The body guides a telescope's focusing drawtube. Datum: the main tube's axis; heights run outwards along the drawtube's axis.

- Main tube: 160 mm across, with a 51 mm opening and three 4.5 mm screw holes, square to its wall and 30.5 mm from the drawtube's axis at the foot's outer face: one towards the tube's mouth, the others 125 degrees to either side of it.
- Drawtube: 40 mm across, with a 44 mm flange, 2 mm thick, at its inner end. The flange starts at 66 mm and must stop after 32 mm of travel. A ring above the body stops inward travel at 138 mm.
- A rack, 6 mm wide, reaches 23.5 mm from the drawtube's axis.
- Its pinion is 10 mm across and 8 mm wide, on a 5 mm shaft parallel to the main tube, at height 112 mm, 27.5 mm off the drawtube's axis. Knobs start 28 mm either side.
- A 24 mm square cover, 34.6 mm off the axis, presses pads on the shaft; holes at ±7.9 and ±8 mm.
- Side load: 15 N at 240 mm.
- Dew. 3,000 a year.

The drawtube must not tip under a hand on the eyepiece, so the guide is as long as the travel allows. The flange must stop at 100 mm, so the bore runs from there to 138 mm: 38 mm, all of it in use at every setting. Bored to 40.05 mm, it lets the drawtube tilt by only 0.05/38, under 0.1 degree. Below 100 mm the hollow widens for the flange, and the ledge between them is the stop.

A channel beside the bore clears the rack. A 23 mm wide box carries the pinion in seats open to the outside, so the shaft with its teeth is laid in sideways and the cover closes it. Four tapped bosses hold the cover at its distance.

The foot is 71 mm across and 3 mm thick, curved to the main tube.

Die-cast aluminium gives all this in one piece, with 3 to 5.5 mm of wall round the drawtube and one slide for the pinion's side. Only the box is thicker: its solid corners reach nearly 12 mm and may hold pores, which the cover's 40 N on four M3 threads allows. Only the guide bore and screw holes are machined. It is painted black.

The part in FreeCAD (millimetres):

```python
"""Focuser body."""

import math

import FreeCAD as App
import Part
from FreeCAD import Vector

PITCH = {2: 0.4, 3: 0.5, 4: 0.7, 5: 0.8, 6: 1, 8: 1.25, 10: 1.5}
MODULE = 0.5
KNOB_BORE = 5
TUBE_R = 80
FOOT_R = 35.5
FOOT_T = 3
FOOT_SCREW = 30.5
BARREL_R = 26
FOCUSER_TOP = 138
DRAW_D = 40
DRAW_PLAY = 0.05
DRAW_START = 66
DRAW_FLANGE = 2
TRAVEL = 32
DRAW_STOP = DRAW_START + DRAW_FLANGE + TRAVEL
RACK_SEAT = 19.5
RACK_H = 4
RACK_W = 6
PINION_TEETH = 18
PINION_W = 8
PINION_Z = 112
RACK_PITCH_Y = RACK_SEAT + RACK_H - MODULE
PINION_Y = RACK_PITCH_Y + MODULE * PINION_TEETH / 2
BOX_W = 23
BOX_Y = PINION_Y + 2
TENSION_T = 4
SHIM_T = 1
COVER_Y = PINION_Y + KNOB_BORE / 2 + SHIM_T + 0.9 * TENSION_T  # two rubber pads press slippery shims on the pinion's shaft with 40 N
COVER_SCREW = (7.9, 8)


def polygon(points):
    """Flat face within the given corners."""
    return Part.Face(Part.makePolygon(points + [points[0]]))


def rectangle(centre, a, b):
    """Rectangular wire that reaches a and b to each side of its centre."""
    corners = [centre - a - b, centre + a - b, centre + a + b, centre - a + b]
    return Part.makePolygon(corners + [corners[0]])


def turned(*corners):
    """Revolves a (radius, z) outline about z."""
    return polygon([Vector(0, -r, z) for r, z in corners]).revolve(Vector(0, 0, 0), Vector(0, 0, 1), 360)


def cover_holes(y):
    """The cover's four screw places, on a plane that faces -y."""
    dx, dz = COVER_SCREW
    return [Vector(x, -y, PINION_Z + z) for x in (-dx, dx) for z in (-dz, dz)]


def tapped(body, d, depth):
    """Blind threads, drilled three pitches deeper."""
    for place in cover_holes(COVER_Y):
        body = body.cut(Part.makeCylinder(d / 2, depth, place, Vector(0, 1, 0)))
        body = body.cut(Part.makeCylinder((d - PITCH[d]) / 2, depth + 3 * PITCH[d], place, Vector(0, 1, 0)))
    return body


def focuser_hollow():
    """Cast bore, room for the drawtube's flange, and the rack's channel."""
    bore = turned((0, DRAW_START), (DRAW_D / 2 + 3.2, DRAW_START), (DRAW_D / 2 + 2.3, DRAW_STOP), (DRAW_D / 2 - 0.25, DRAW_STOP),
                  (DRAW_D / 2 - 1.25, FOCUSER_TOP), (0, FOCUSER_TOP))
    width, y0, y1 = RACK_W + 0.3, -RACK_SEAT - RACK_H - 0.4, -10
    length = FOCUSER_TOP - DRAW_START
    draft = 2 * length * math.tan(math.radians(1))
    y = (y0 + y1) / 2
    channel = Part.makeLoft([
        rectangle(Vector(0, y, FOCUSER_TOP), Vector(width / 2, 0, 0), Vector(0, (y1 - y0) / 2, 0)),
        rectangle(Vector(0, y, DRAW_START), Vector((width + draft) / 2, 0, 0), Vector(0, (y1 - y0 + draft) / 2, 0)),
    ], True, True)
    return bore.fuse(channel)


def pinion_room():
    """The pinion's window and the open seats of its shaft."""
    r, face = KNOB_BORE / 2 + 0.05, PINION_Y + 3
    draft = 2 * 9 * math.tan(math.radians(2))
    width = PINION_W + 0.2
    window = Part.makeLoft([
        rectangle(Vector(0, 6 - PINION_Y, PINION_Z), Vector(width / 2, 0, 0), Vector(0, 0, 11 / 2)),
        rectangle(Vector(0, 6 - PINION_Y - 9, PINION_Z), Vector((width + draft) / 2, 0, 0), Vector(0, 0, (11 + draft) / 2)),
    ], True, True)
    x = BOX_W / 2 + 2
    back = r - PINION_Y - 0.05
    seat = polygon([
        Vector(-x, -face, PINION_Z - r - 0.3),
        Vector(-x, back, PINION_Z - r + 0.05),
        Vector(-x, back, PINION_Z + r - 0.05),
        Vector(-x, -face, PINION_Z + r + 0.3),
    ]).extrude(Vector(2 * x, 0, 0))
    edges = [e for e in seat.Edges if e.BoundBox.YMin > back - 0.1 and e.BoundBox.XLength > 1]
    seat = seat.makeFillet(r - 0.05, edges)
    return window.fuse(seat)


machined = True

start = TUBE_R - 12
foot = turned((0, start), (FOOT_R + 0.4, start), (FOOT_R - 0.4, TUBE_R + FOOT_T + 5), (0, TUBE_R + FOOT_T + 5))
foot = foot.common(Part.makeCylinder(TUBE_R + FOOT_T, 80, Vector(40, 0, 0), Vector(-1, 0, 0)))
barrel = turned((0, start), (BARREL_R + 0.3, start), (BARREL_R - 1.3, FOCUSER_TOP), (0, FOCUSER_TOP))
barrel = barrel.makeFillet(1.5, [e for e in barrel.Edges if e.BoundBox.ZMin > FOCUSER_TOP - 0.1])
box = polygon([
    Vector(-BOX_W / 2 - 0.7, -15, start),
    Vector(BOX_W / 2 + 0.7, -15, start),
    Vector(BOX_W / 2 - 0.4, -15, FOCUSER_TOP),
    Vector(0.4 - BOX_W / 2, -15, FOCUSER_TOP),
]).extrude(Vector(0, 15 - BOX_Y, 0))
box = box.makeFillet(2, [e for e in box.Edges if e.BoundBox.ZMin > FOCUSER_TOP - 0.1 and e.BoundBox.YLength > 1])
bosses = [Part.makeCone(3.1, 2.9, COVER_Y - BOX_Y, place, Vector(0, -1, 0)) for place in cover_holes(BOX_Y)]

body = foot.fuse(barrel).fuse(box).multiFuse(bosses)
body = body.cut(Part.makeCylinder(TUBE_R, 80, Vector(40, 0, 0), Vector(-1, 0, 0)))
body = body.cut(focuser_hollow()).cut(pinion_room())
if machined:
    draw_r = (DRAW_D + DRAW_PLAY) / 2
    body = body.cut(turned((0, DRAW_STOP), (draw_r, DRAW_STOP), (draw_r, FOCUSER_TOP), (0, FOCUSER_TOP)))
    for a in map(math.radians, (0, 125, -125)):
        tilt = math.asin(FOOT_SCREW * math.sin(a) / (TUBE_R + FOOT_T))
        axis = Vector(0, -math.sin(tilt), math.cos(tilt))
        base = Vector(-FOOT_SCREW * math.cos(a), 0, 0) + axis * (TUBE_R - 2)
        body = body.cut(Part.makeCylinder(4.5 / 2, FOOT_T + 3, base, axis))
    body = tapped(body, 3, 6)

result = body.removeSplitter()
Part.show(result)
```
